The plastic hood of an indoor robot must be held to its steel frame with no screw visible outside. Four of these brackets do it, so 240 a year. The datum is the axis of an M5 screw that comes up through the flat top of a 30 mm wide frame tube, with its head below. The hood's wall is 3 mm ASA and leans inward by 3°; its outer face is 16.5 mm outward of the axis at 1.5 mm above the tube, and it runs straight for more than 80 mm up. If someone pushes the robot by its hood with 300 N, two brackets share the load. The hood comes off for repairs, and the bracket should come off with it.

Since no screw may pass the hood, the bracket is bonded to its inner face and the M5 screw pulls it down from below. It is an angle of 3 mm 5052 aluminium, laser-cut and bent, 60 mm wide.

The upright leans in by the same 3° as the hood and leaves 0.1 mm for adhesive. A square bracket would touch along one line only and peel off. With 45 mm of height the bond has more than 2,000 mm², so 150 N loads it with less than 0.1 MPa.

The same 150 N, acting about 26 mm up, bends the upright with 3,900 N mm. On a 60 × 3 mm section that is 43 MPa.

The foot reaches 14 mm inward of the screw and stays on the tube. It has a 6.4 mm hole for a pressed-in M5 nut, which can't turn or drop while the screw is driven from underneath, and which leaves with the hood. The hole's edge is only about 3 mm from the start of the bend, which can pull it out of round, so it is laser-cut at 5 mm and drilled to 6.4 mm from below after bending.

CAD program (FreeCAD, mm):

```python
"""Cover cleat."""

import math
import FreeCAD as App
import Part
from FreeCAD import Vector

HALF_L = 403
SKIN = 1.5
TUBE = 30
POST_X = HALF_L - SKIN - TUBE / 2
DECK_T = 3
COVER_WALL = 3
COVER_DRAFT = 3
CLINCH = {3: (4.2, 6.3, 1.5), 4: (5.4, 7.9, 2), 5: (6.4, 8.7, 2)}  # hole, body, height
BEND_R = 4  # inside radius
Z = Vector(0, 0, 1)

draft = math.radians(COVER_DRAFT)
lean = math.tan(draft)
heel = HALF_L - POST_X - (COVER_WALL + DECK_T / 2 + 0.1) / math.cos(draft)

# Centre of the bend, and the end of the leaning leg's centre line
bend_x = heel - (BEND_R + DECK_T / 2) * math.tan(math.radians(45 + COVER_DRAFT / 2))
bend = Vector(bend_x, 0, DECK_T + BEND_R)
tip = Vector(heel - 45 * lean, 0, 45 + DECK_T / 2)

# Directions from the bend's centre: square to the leg, and halfway round the bend
out = Vector(math.cos(draft), 0, math.sin(draft))
half = (out - Z).normalize()

r_in, r_out = BEND_R, BEND_R + DECK_T
outer = [bend - Z * r_out, bend + half * r_out, bend + out * r_out]
inner = [bend + out * r_in, bend + half * r_in, bend - Z * r_in]
section = Part.Wire([
    Part.LineSegment(Vector(-14, 0, 0), outer[0]).toShape(),
    Part.Arc(*outer).toShape(),
    Part.makePolygon([outer[2], tip + out * (DECK_T / 2), tip - out * (DECK_T / 2), inner[0]]),
    Part.Arc(*inner).toShape(),
    Part.makePolygon([inner[2], Vector(-14, 0, DECK_T), Vector(-14, 0, 0)]),
])

cleat = Part.Face(section).translated(Vector(0, -30, 0)).extrude(Vector(0, 60, 0))
cleat = cleat.cut(Part.makeCylinder(CLINCH[5][0] / 2, DECK_T))

result = cleat
Part.show(result)
```
